- Fixes a hand-moved slide anywhere along its rail. A 6 mm rod screws through this block against the rail's flank.
- Datum: rail centreline, on the base's top face.
- The rail is 15 mm wide and 12.5 mm high. The block must pass over it freely when released.
- The slide's plate lies 24 mm above the base, with two M4 screws 14 mm either side of the centreline. They reach 6.5 mm below the plate.
- The rod comes from the front, 8 mm above the base. Its lever stands more than 80 mm in front of the rail and gets knocked.
- A hand gives the lever 20 N at 45 mm, which makes about 750 N of push.
- The slide must hold against a 50 N pull.
- The ball carriage beside it must not take the clamping force.

A saddle closes the force on itself. When the rod pushes the front flank, the block's rear leg is drawn against the other flank. The 15.1 mm slot leaves only 0.05 mm a side, so the carriage's balls see little of it. With friction of 0.15 on two faces, 750 N holds 225 N.

The bridge over the slot is the weakest place, 10.5 mm thick and 24 mm long. 750 N acting 10.75 mm below its middle gives 8,060 / 441 = 18 MPa in bending and 3 MPa in tension, so 6061-T6 is ample.

The front reaches 30 mm from the centreline. Its first 12 mm are a plain 6.1 mm bore that takes the lever's bending off the thread; 10.4 mm of M6 follows.

The block hangs 2 mm clear of the base and 1 mm above the rail, from two M4 threads 8 mm deep. It is milled from above and below, drilled from the front in a jig, and anodised black.

The part in build123d (millimetres):

```python
"""Lock block."""

import math
from collections import namedtuple
from functools import cache
from build123d import *

DOWN = (0, 0, -1)
BACK = (0, 1, 0)
CUT = Mode.SUBTRACT
PITCH = {2.5: 0.45, 3: 0.5, 4: 0.7, 5: 0.8, 6: 1, 8: 1.25}
Holes = namedtuple("Holes", "note at along d depth blind tap ream cbore seat csk", defaults=(False, False, False, 0, 0, 0))


def plain(note, d, at, along, depth, blind=False):
    return Holes(note, at, along, d, depth, blind)


def tapped(note, m, at, along, depth, blind=False):
    return Holes(note, at, along, m, depth, blind, tap=True)


def core(h):
    """Diameter and depth of the drilled hole under a thread or a reamed seat."""
    if h.tap:
        return round(h.d - PITCH[h.d], 2), h.depth + 3 * PITCH[h.d] * h.blind
    return (round(h.d - 0.2, 1), h.depth + 0.6 * h.blind) if h.ream else (h.d, h.depth)


def grid(xs, ys, zs):
    return [(x, y, z) for x in xs for y in ys for z in zs]


def pair(half, middle=0):
    return middle - half, middle + half


RAIL_W = 15
RAIL_H = 12.5
RUNNER_H = 24
LOCK_L = 24
LOCK_W = 40
LOCK_GAP = 2
LOCK_SLOT = RAIL_W + 0.1
LOCK_SLOT_TOP = RAIL_H + 1
LOCK_SCREWS = 14
LOCK_FRONT, LOCK_JOURNAL = 30, 12  # the journal takes the bending off the rod's thread
ROD_D = 6
ROD_Z = 8
LOCK_HOLES = {
    "plate": tapped("plate screws", 4, grid((0,), pair(LOCK_SCREWS), (RUNNER_H,)), DOWN, 8, True),
    "journal": plain("journal", ROD_D + 0.1, [(0, -LOCK_FRONT, ROD_Z)], BACK, LOCK_JOURNAL, True),
    "rod": tapped("lock rod", ROD_D, [(0, LOCK_JOURNAL - LOCK_FRONT, ROD_Z)], BACK, LOCK_FRONT - LOCK_JOURNAL - LOCK_SLOT / 2)}


def block(xs, ys, zs, mode=Mode.ADD, on=Plane.XY):
    with Locations(on.location * Pos(sum(xs) / 2, sum(ys) / 2, sum(zs) / 2)):
        Box(abs(xs[1] - xs[0]), abs(ys[1] - ys[0]), abs(zs[1] - zs[0]), mode=mode)


def outline(corners):
    """A sketch through corners (x, y), or (x, y, radius) where one is rounded."""
    area = sum(a[0] * b[1] - b[0] * a[1] for a, b in zip(corners, [*corners[1:], corners[0]]))
    with BuildSketch() as shape:
        Polygon(*[c[:2] for c in corners][:: 1 if area > 0 else -1], align=None)
        for c in corners:
            if len(c) > 2 and c[2]:
                fillet(shape.vertices().sort_by_distance((c[0], c[1], 0))[0], c[2])
    return shape.sketch


def turned(profile, mode=Mode.ADD, on=Plane.XY):
    """Revolves corners (radius, z)."""
    revolve(on.location * (Plane.XZ * outline(profile)), Axis(on.origin, on.z_dir), mode=mode)


def mouths(h, depth=0):
    """A place at each hole, z pointing out of it."""
    return [Plane(Vector(p) + Vector(h.along) * depth, z_dir=-Vector(h.along)).location for p in h.at]


def drill(*holes):
    for h in holes:
        d, depth = core(h)
        profile = [(h.cbore / 2, 0), (h.cbore / 2, -h.seat), (h.d / 2, -h.seat)] if h.cbore else [(h.csk / 2, 0), (h.d / 2, (h.d - h.csk) / 2)] if h.csk else [(h.d / 2, 0)]
        profile += [(h.d / 2, -h.depth)] + ([(d / 2, -h.depth), (d / 2, -depth)] if depth > h.depth else [])
        with BuildPart() as tool:
            turned([(0, 0), *profile, (0, -depth - h.blind * d / 2 * math.tan(math.radians(20)))])
        with Locations(*mouths(h)):
            add(tool.part, mode=CUT)


@cache
def make_lock_block():
    with BuildPart() as lock:
        block(pair(LOCK_L / 2), (-LOCK_FRONT, LOCK_W / 2), (LOCK_GAP, RUNNER_H))
        block(pair(LOCK_L), pair(LOCK_SLOT / 2), (0, LOCK_SLOT_TOP), CUT)
        drill(*LOCK_HOLES.values())
    return lock.part


result = make_lock_block()
```
